- Trunk of a 0.7 kg walking robot. Datum midway between the hip roll axes; x left, y back, z up, in mm.
- Servos, case 22.8 × 12.2 × 23, shaft 6 from one end; a tab at each end, 4.7 long, 18.5 to 21 from the base, with its screw 2.35 from the case. Hip roll: x ±23, z 0, base y 14.2, shaft forward. Shoulder pitch: y −4, z 78, base x ±7.2, shaft outward.
- Hip forks: inner faces at y −17.6 and 19.2; the rear one turns on an M2 screw with a 3 mm shoulder.
- Head: cross horn, z 89.2 to 90.7, arms 4 wide, 24 overall along y and 15 along x, on a vertical axis at y −3, screwed from below. Head's underside at z 94.3.
- Cell holder in front: screws at x ±10.2, z 28.7 and 68.7; contact tabs at the same x, z 11.6 and 85.9; temperature probe at x 0, z 71.7.
- Circuit board behind, 67 × 66: screws at x ±28, z 26.5 and 45.5, and x 0, z 84. Solder tails of its driver's sockets stand out toward the trunk, six a side, at x ±29.2, z 29.7 to 42.4.
- One hip may carry 7 N; servos stall at 0.21 N m.
- 50 a year, indoors.

Four servos, a head and a board have to hang on one light piece, so I make it a PLA box with 1.4 mm walls and an open back. It prints front face down, and the supports come out through the back and the servo pockets.

The hips carry the load. There the box becomes a thick pelvis from y −17.2 to 18.8, which leaves 0.4 mm to each fork cheek. The hip servos drop in from below. Blocks in the upper corners hold the shoulder servos, which go in from behind before the board covers them. The servo pockets have 0.2 mm a side.

The cross horn lies 0.8 mm deep in the top, between crush ribs, over 5 mm of pad that a rib ties to the front wall. A 6 mm hole through the pelvis lets a long screwdriver reach the neck's screw. Bosses take the holder's and the board's screws, and slots in the front pass the contact tabs.

The part in build123d (millimetres):

```python
"""Torso."""

import functools
import math
from build123d import *

SERVO_NEAR, SERVO_FAR, SERVO_WIDE = -6, 16.8, 12.2
SERVO_TOP = 23
BOSS_TOP = 28.5
BOSS_D = 11.8
IDLER_BOSS_D = 5.6
TAB_UNDER, TAB_TOP, TAB_OUT, TAB_HOLE_OUT = 18.5, 21, 4.7, 2.35
TAB_HOLES = (SERVO_NEAR - TAB_HOLE_OUT, SERVO_FAR + TAB_HOLE_OUT)
SPLINE_D = 4.8
LEAD_Z = 3  # the lead leaves the case at the shaft's end, this far above its base
HUB_D = 7
HORN_UNDER = 31.8
HORN_TOP = 33.3
HORN_TIP_D = 4
CROSS_LONG, CROSS_SHORT = 10, 5.5
FIT, GAP, LEAD_IN = 0.2, 0.4, 0.5  # a side in a pocket; between links that turn; chamfer at a mouth
PILOT_D = 1.6
CLEAR_D = 2.4
ACCESS_D = 4.2
ACCESS_SLOT = 3
HORN_FIT, BOSS_ROOM = 0.15, 0.3  # a side of a horn; over a servo's top
RIB_D = 2
CRUSH = 0.05
NUT_FLATS, NUT_THICK, NUT_SEAT = 4, 1.2, 14.4  # DIN 562 M2, and where it bears along the servo's shaft
NUT_STOP = (0.5, 0.9)  # height and length of the two shoulders in a nut's slot
SIDE_SLOT = (1.4, 4.4, 1.2)  # slots beside the servos' tabs
END_WALL, FRONT_WALL = 5.3, 5.9  # past the end of a servo's case: at most carriers, and at the front of thigh and ankle
TAB_GROOVE, NUT_WINDOW = 3.8, 4.2  # across the front of thigh and ankle: the open groove in which the tab shows, and the window beside it
BRIDGE_SEAT, BRIDGE_PAD_D = 24.6, 4  # the screw that bridges that groove: where its head bears along the servo's shaft, and the pad that it draws onto the tab
LEAD_WAY, LEAD_BAY, LEAD_GROOVE, LEAD_SIDE = 4.4, 3.9, 1.7, 4.4  # a lead turns in a bay, and runs back in a groove beside the pivot
BASE_WALL = 2
PIVOT_PAD = 4
PIVOT_WALL, CARRIER_TOP = 4.6, 31.4
HORN_CHEEK = 4
SHOULDER_D = 3
SHOULDER_SUNK = 1
INSERT_D = 3
BASE_Y, BASE_X = 14.2, 18  # a servo's base from its link's middle: shaft forward, shaft inward
CARRIER_Y = (BASE_Y - CARRIER_TOP, BASE_Y + PIVOT_WALL)
HIP_X, SHOULDER_X, SHOULDER_Y, SHOULDER_Z, NECK_Y, HEAD_Z = 23, 59.4, -4, 78, -3, 94.3
UPPER_ARM = 45
HIP_PITCH_Y = -8.5
HIP_DROP = 22.3
KNEE_Y = 3.2
THIGH = 36.4
SHIN = 38.5
ANKLE_DROP = 12.5
ANKLE_Y = HIP_PITCH_Y + KNEE_Y
TORSO_HALF, TORSO_BOTTOM, TORSO_TOP, TORSO_BACK, TORSO_WALL = HIP_X - SERVO_NEAR + END_WALL, -7, 90, 8, 1.4
TORSO_FRONT, PELVIS_TOP = CARRIER_Y[0], 8
MOUNT_X, MOUNT_Z, MOUNT_BACK, MOUNT_POCKET = 19, 54, 5, (63, 82)  # blocks that hold the shoulder servos
NECK_POCKET, NECK_PAD_D, NECK_PAD, DRIVER_D, BOSS_R = 0.8, 10, 5.8, 6, 3
TAIL_SLOT, BOARD_BOSS, NECK_RIB = (3.4, 1.2), 7, 2
SOLDER_ROOM_D, SOLDER_ROOM_DEEP = 2.4, 3  # round a solder tail under the carrier board
TORSO_SLOT_Y = -2.1
BAY_WIDE = 18.8
BAY_LONG = 68.6
DIVIDER = 1.6
HOLDER_Z = 48.7
BAY_X = (BAY_WIDE + DIVIDER) / 2
HOLDER_SCREWS = [(x, y) for x in (-BAY_X, BAY_X) for y in (-20, 20)]
HOLDER_SCREW_LONG = 8
HOLDER_PILOT_D = 1.9
TIE_SLOT_Y = 23
NOTCH_WEB = (0.9, 2.7)
CONTACT_THICK = 0.3
PROBE_HOLE_D = 2
NECK_BASE = TORSO_TOP - NECK_POCKET + HORN_TOP - HEAD_Z
BLOCK_IN = -20.4
ANKLE_HORN_LEAN = 54
BOARD_Z = 54
PIN_PITCH = 2.54
DRIVER_AT = (0, -18)
DRIVER_ROWS = 58.42
DRIVER_PINS = 6
DRIVER_HOLES = (56, 19)
STACK_HOLES = [(DRIVER_AT[0] + i * DRIVER_HOLES[0] / 2, DRIVER_AT[1] + k * DRIVER_HOLES[1] / 2) for i in (-1, 1) for k in (-1, 1)]
TOP_HOLE = (0, 30)
BOARD_HOLES = STACK_HOLES + [TOP_HOLE]
UP, DOWN, FORE, AFT, OUT, IN = (0, 0, 1), (0, 0, -1), (0, -1, 0), (0, 1, 0), (1, 0, 0), (-1, 0, 0)
SEATS = {
    "neck": Plane((0, 0, NECK_BASE), AFT, DOWN),
    "shoulder pitch": Plane((SHOULDER_X + BLOCK_IN - HORN_UNDER, SHOULDER_Y, SHOULDER_Z), DOWN, OUT),
    "shoulder roll": Plane((0, BASE_Y, 0), DOWN, FORE),
    "elbow": Plane((0, BASE_Y, -UPPER_ARM), UP, FORE),
    "hip roll": Plane((HIP_X, BASE_Y, 0), IN, FORE),
    "hip pitch": Plane((BASE_X, HIP_PITCH_Y, -HIP_DROP), AFT, IN),
    "knee": Plane((BASE_X, KNEE_Y, -THIGH), FORE, IN),
    "ankle pitch": Plane((BASE_X, 0, 0), AFT, IN),
    "ankle roll": Plane((0, BASE_Y - ANKLE_Y, -ANKLE_DROP), OUT, FORE),
}
FORKS = {
    "neck": Plane((0, NECK_Y, HEAD_Z + NECK_BASE), AFT, DOWN),
    "shoulder pitch": Plane((BLOCK_IN - HORN_UNDER, 0, 0), AFT, OUT),
    "shoulder roll": Plane((0, BASE_Y, 0), IN, FORE),
    "elbow": Plane((0, BASE_Y, 0), DOWN, FORE),
    "hip roll": Plane((0, BASE_Y, 0), DOWN, FORE),
    "hip pitch": Plane((BASE_X, 0, 0), DOWN, IN),
    "knee": Plane((BASE_X, 0, 0), DOWN, IN),
    "ankle pitch": Plane((BASE_X, 0, -SHIN), Vector(UP).rotate(Axis.X, -ANKLE_HORN_LEAN), IN),
    "ankle roll": Plane((0, BASE_Y, 0), DOWN, FORE),
}
MOUTHS = {"neck": UP, "shoulder pitch": AFT, "shoulder roll": IN, "elbow": IN, "hip roll": DOWN, "hip pitch": DOWN, "knee": UP, "ankle pitch": UP, "ankle roll": DOWN}
FIXINGS = {"neck": ("bolt", "base"), "shoulder pitch": ("shaft", "shaft"), "elbow": ("base", "base"), **dict.fromkeys(("shoulder roll", "hip roll", "ankle roll"), ("shaft", "base")),
           "hip pitch": ("nut", "nut"), "knee": ("nut", "bridge"), "ankle pitch": ("bridge", "nut")}


def block(xs, ys, zs):
    """A box between two values on each axis."""
    return Solid.make_box(*(abs(b - a) for a, b in (xs, ys, zs)), Plane((min(xs), min(ys), min(zs))))


def rod(d, z0, z1, x=0, y=0):
    return Solid.make_cylinder(d / 2, abs(z1 - z0), Plane((x, y, min(z0, z1))))


def funnel(d, z, way):
    """The lead-in at the mouth of a hole that runs from z along the z axis, that way."""
    return Solid.make_cone(d / 2 + LEAD_IN, d / 2, LEAD_IN, Plane((0, 0, z), z_dir=(0, 0, way)))


def sided(plane, side):
    """A left-side seat or fork, or its mirror image for side -1."""
    flip = lambda v: (side * v.X, v.Y, v.Z)
    return Plane(flip(plane.origin), flip(plane.x_dir), flip(plane.z_dir))


def mouth_way(joint, side=1):
    """1 if the pocket's mouth lies toward the servo's y, else -1."""
    return round(sided(SEATS[joint], side).y_dir.dot(Vector(side * MOUTHS[joint][0], *MOUTHS[joint][1:])))


def nut_slot(reach):
    """About the screw's axis, with the servo toward -x. The nut goes in from the servo's pocket, between two crush ribs and up to two shoulders, and the servo shuts it in; the slot runs on to the outside, for a pin to push it out."""
    half, wall, stop, zs = NUT_FLATS / 2 + FIT, FIT - TAB_HOLE_OUT, NUT_FLATS / 2 + CRUSH, (NUT_SEAT - NUT_THICK - 2 * FIT, NUT_SEAT)
    side = [(-TAB_HOLE_OUT, half + LEAD_IN), (wall, half + LEAD_IN), (wall + LEAD_IN, half), (stop, half), (stop, half - NUT_STOP[0]),
            (stop + NUT_STOP[1], half - NUT_STOP[0]), (stop + NUT_STOP[1], half), (reach, half)]
    with BuildPart() as slot:
        with BuildSketch(Plane.XY.offset(zs[0])):
            Polygon(*[(x, -y) for x, y in side], *side[::-1], align=None)
            with GridLocations(0, NUT_FLATS + RIB_D - 2 * CRUSH, 1, 2):
                Circle(RIB_D / 2, mode=Mode.SUBTRACT)
        extrude(amount=zs[1] - zs[0])
    return slot.part


def nut_window(x, out):
    """The square window in a carrier's front: a shallow mouth over the nut's slot, and beside the nut a pocket in which the screw's tip shows."""
    face, ys, foot = x + out * (FRONT_WALL - TAB_HOLE_OUT), (-NUT_FLATS / 2 - FIT, NUT_FLATS / 2 + FIT), NUT_SEAT - NUT_WINDOW
    return block((face, face - out * LEAD_IN), ys, (foot, NUT_SEAT)) + block((face, x), ys, (foot, NUT_SEAT - NUT_THICK - 2 * FIT))


def servo_pocket(joint, side=1, mouth=SERVO_WIDE / 2, open_ends=(), reach=14):
    """Room for an MG90S (22.8 x 12.2 x 28.5) that drops in sideways with its lead, with its tab grooves and screw holes; at open_ends (0 by the shaft, 1 by the motor) the groove runs through the wall."""
    way = mouth_way(joint, side)
    ends, top = (SERVO_NEAR - FIT, SERVO_FAR + FIT), BOSS_TOP + BOSS_ROOM
    across = (-way * (SERVO_WIDE / 2 + FIT), way * reach)
    with BuildPart() as pocket:
        add(block(ends, across, (-FIT, top)))
        for y, grow in ((mouth - LEAD_IN, 0), (mouth, LEAD_IN)):
            with BuildSketch(Plane.XZ.offset(-way * y)):
                with Locations((sum(ends) / 2, (SERVO_TOP - FIT) / 2)):
                    Rectangle(ends[1] - ends[0] + 2 * grow, SERVO_TOP + FIT + 2 * grow)
        loft()
        add(rod(HUB_D + 2 * GAP, BOSS_TOP, CARRIER_TOP + FIT))
        add(block((-SPLINE_D / 2 - BOSS_ROOM, SPLINE_D / 2 + BOSS_ROOM), (0, way * reach), (BOSS_TOP, CARRIER_TOP + FIT)))
        for end, (x, out, fixing) in enumerate(zip(TAB_HOLES, (-1, 1), FIXINGS[joint])):
            groove = {"base": (TAB_UNDER - BOSS_ROOM, TAB_TOP), "bridge": (TAB_UNDER, TAB_UNDER + TAB_GROOVE)}.get(fixing, (TAB_UNDER, TAB_TOP + BOSS_ROOM))
            case_end, head = (SERVO_NEAR, SERVO_FAR)[end], BRIDGE_SEAT if fixing == "bridge" else TAB_TOP
            slot = block((case_end, case_end + out * (TAB_OUT + (BOSS_R if end in open_ends else BOSS_ROOM))), across, groove)
            if fixing == "bridge":
                # The pad's cone leads the tab in
                rise = groove[1] - TAB_TOP
                slot -= Solid.make_cone(BRIDGE_PAD_D / 2, BRIDGE_PAD_D / 2 + rise, rise, Plane((x, 0, TAB_TOP)))
                add(nut_window(x, out))
            add(slot)
            # The screw head's bore opens into the pocket
            add(block((x, x - out * ACCESS_D), (-ACCESS_SLOT / 2, ACCESS_SLOT / 2), (-FIT, TAB_UNDER) if fixing == "base" else (head, top)))
            if fixing == "base":
                add(rod(ACCESS_D, -PIVOT_WALL, TAB_UNDER, x))
                add(rod(PILOT_D, TAB_TOP, TAB_TOP + 7, x))
            elif fixing == "shaft":
                add(rod(ACCESS_D, TAB_TOP, CARRIER_TOP, x))
                add(rod(PILOT_D, TAB_UNDER - 7, TAB_UNDER, x))
            else:
                add(rod(ACCESS_D + FIT, head, HORN_UNDER + HORN_CHEEK, x))
                add(rod(CLEAR_D, TAB_UNDER - 8.5, head, x))
                add(Pos(x, 0) * Rot(0, 0, 90 - 90 * out) * nut_slot(reach))
        if "bridge" in FIXINGS[joint]:
            # A step under the free gear end stiffens the floor
            add(block((BOSS_D / 2 + BOSS_ROOM, ends[1]), (across[0], -way * (IDLER_BOSS_D / 2 + BOSS_ROOM)), (SERVO_TOP + BOSS_ROOM, top)), mode=Mode.SUBTRACT)
        if joint != "shoulder pitch":
            add(rod(INSERT_D, -PIVOT_WALL, 0))
            add(rod(SHOULDER_D + FIT / 2, -PIVOT_WALL, SHOULDER_SUNK - PIVOT_WALL))
            add(funnel(SHOULDER_D + FIT / 2, -PIVOT_WALL, 1))
        if joint not in ("shoulder pitch", "hip pitch", "knee"):
            add(block((PIVOT_PAD, ends[1]), across, (BASE_WALL - PIVOT_WALL, 0)))
        if joint not in ("shoulder pitch", "knee"):
            # The lead's bay and groove
            add(block((SERVO_NEAR - LEAD_BAY, SERVO_NEAR), (-way * LEAD_WAY / 2, way * reach), (-LEAD_GROOVE, LEAD_Z + LEAD_GROOVE)))
            add(block((SERVO_NEAR, ends[1] + (reach if "nut" in FIXINGS[joint] else 0)), (way * (LEAD_SIDE - LEAD_WAY / 2 + GAP), way * reach), (-LEAD_GROOVE, 0)))
    return sided(SEATS[joint], side) * pocket.part


def cross_outline(grow=0.0):
    with BuildSketch() as outline:
        Circle(HUB_D / 2 + grow)
        SlotCenterToCenter(2 * CROSS_LONG, HORN_TIP_D + 2 * grow)
        SlotCenterToCenter(2 * CROSS_SHORT, HORN_TIP_D + 2 * grow, rotation=90)
    return outline.sketch


def side_slot(place):
    """A blind slot in a face that looks along x."""
    return Pos(*place) * block((-SIDE_SLOT[2], 0), (-SIDE_SLOT[0] / 2, SIDE_SLOT[0] / 2), (-SIDE_SLOT[1] / 2, SIDE_SLOT[1] / 2))


@functools.cache
def make_torso():
    inside, floor = TORSO_HALF - TORSO_WALL, TORSO_FRONT + TORSO_WALL
    front = Plane.XZ.offset(-TORSO_FRONT)
    with BuildPart() as torso:
        add(block((-TORSO_HALF, TORSO_HALF), (TORSO_FRONT, TORSO_BACK), (TORSO_BOTTOM, TORSO_TOP)))
        add(block((-TORSO_HALF, TORSO_HALF), CARRIER_Y, (TORSO_BOTTOM, PELVIS_TOP)))
        add(block((-inside, inside), (floor, TORSO_BACK), (PELVIS_TOP, TORSO_TOP - TORSO_WALL)), mode=Mode.SUBTRACT)
        # Blocks for the shoulder servos, the neck's pad, and bosses for the holder and the carrier board
        for side in (1, -1):
            add(block((side * MOUNT_X, side * inside), (floor, MOUNT_BACK), (MOUNT_Z, TORSO_TOP)))
            add(block((side * MOUNT_X, side * inside), (floor, MOUNT_BACK), MOUNT_POCKET), mode=Mode.SUBTRACT)
        add(rod(NECK_PAD_D, TORSO_TOP - NECK_PAD, TORSO_TOP, 0, NECK_Y))
        add(block((-NECK_RIB / 2, NECK_RIB / 2), (floor, NECK_Y), (TORSO_TOP - NECK_PAD, TORSO_TOP)))
        add(block((-NECK_PAD_D / 2, NECK_PAD_D / 2), (floor, TORSO_BACK), (TORSO_TOP - NECK_POCKET - TORSO_WALL, TORSO_TOP)))
        with BuildSketch(front):
            with Locations([(x, HOLDER_Z + y) for x, y in HOLDER_SCREWS]):
                Circle(BOSS_R)
        extrude(amount=-HOLDER_SCREW_LONG + 0.5)
        for x, y in STACK_HOLES:
            side, near, foot = math.copysign(1, x), abs(x) - BOSS_R, TORSO_BACK - BOARD_BOSS
            with BuildSketch(Plane.XY.offset(BOARD_Z + y)):
                Polygon((side * near, TORSO_BACK), (side * near, foot), (side * inside, foot - inside + near), (side * inside, TORSO_BACK), align=None)
            extrude(amount=BOSS_R, both=True)
        add(block((-BOSS_R, BOSS_R), (TORSO_BACK - BOARD_BOSS - LEAD_IN, TORSO_BACK), (BOARD_Z + TOP_HOLE[1] - BOSS_R, TORSO_TOP)))
        for side in (1, -1):
            add(servo_pocket("shoulder pitch", side, MOUNT_BACK - SHOULDER_Y), mode=Mode.SUBTRACT)
            add(servo_pocket("hip roll", side, -TORSO_BOTTOM, (0,)), mode=Mode.SUBTRACT)
            add(sided(SEATS["hip roll"], side) * rod(PILOT_D, TAB_TOP, CARRIER_TOP, TAB_HOLES[1]), mode=Mode.SUBTRACT)
            add(side_slot((side * TORSO_HALF + (side < 0) * SIDE_SLOT[2], TORSO_SLOT_Y, 0)), mode=Mode.SUBTRACT)
        # Way for the hip leads, and for the screwdriver to the neck's screw
        middle = HIP_X - SERVO_FAR
        add(block((-middle, middle), (BASE_Y - TAB_TOP, CARRIER_Y[1]), (TORSO_BOTTOM, SERVO_WIDE / 2 + FIT)), mode=Mode.SUBTRACT)
        add(rod(DRIVER_D, TORSO_BOTTOM, PELVIS_TOP, 0, NECK_Y), mode=Mode.SUBTRACT)
        # The neck's cross horn lies in the top
        with BuildSketch(FORKS["neck"].offset(HORN_TOP)):
            add(cross_outline(HORN_FIT))
            with GridLocations(2 * (CROSS_LONG - 1), HORN_TIP_D + RIB_D - 2 * CRUSH, 2, 2):
                Circle(RIB_D / 2, mode=Mode.SUBTRACT)
        extrude(amount=-NECK_POCKET, mode=Mode.SUBTRACT)
        add(FORKS["neck"] * rod(CLEAR_D, HORN_TOP, HORN_TOP + NECK_PAD), mode=Mode.SUBTRACT)
        with BuildSketch(front):
            with Locations([(x, HOLDER_Z + y) for x, y in HOLDER_SCREWS]):
                Circle(HOLDER_PILOT_D / 2)
            with Locations((0, HOLDER_Z)), GridLocations(2 * BAY_X, BAY_LONG + 2 * NOTCH_WEB[1] + CONTACT_THICK, 2, 2):
                Rectangle(*TAIL_SLOT)
            with Locations((0, HOLDER_Z + TIE_SLOT_Y)):
                Circle(PROBE_HOLE_D / 2)
        extrude(amount=-HOLDER_SCREW_LONG, mode=Mode.SUBTRACT)
        with BuildSketch(Plane.XZ.offset(-TORSO_BACK)):
            with Locations([(x, BOARD_Z + y) for x, y in BOARD_HOLES]):
                Circle(PILOT_D / 2)
        extrude(amount=BOARD_BOSS + LEAD_IN, mode=Mode.SUBTRACT)
        # The bosses are notched for the solder tails of the driver's sockets, so that the carrier lies flat on them
        with BuildSketch(Plane.XZ.offset(-TORSO_BACK)):
            with Locations([pin for side in (1, -1) for pin in pin_row(DRIVER_PINS, DRIVER_AT[0] + side * DRIVER_ROWS / 2, BOARD_Z + DRIVER_AT[1], "y")]):
                Circle(SOLDER_ROOM_D / 2)
        extrude(amount=SOLDER_ROOM_DEEP, mode=Mode.SUBTRACT)
    return torso.part


def pin_row(count, x=0, y=0, along="x"):
    steps = [(k - (count - 1) / 2) * PIN_PITCH for k in range(count)]
    return [(x + s, y) if along == "x" else (x, y + s) for s in steps]


result = make_torso()
```
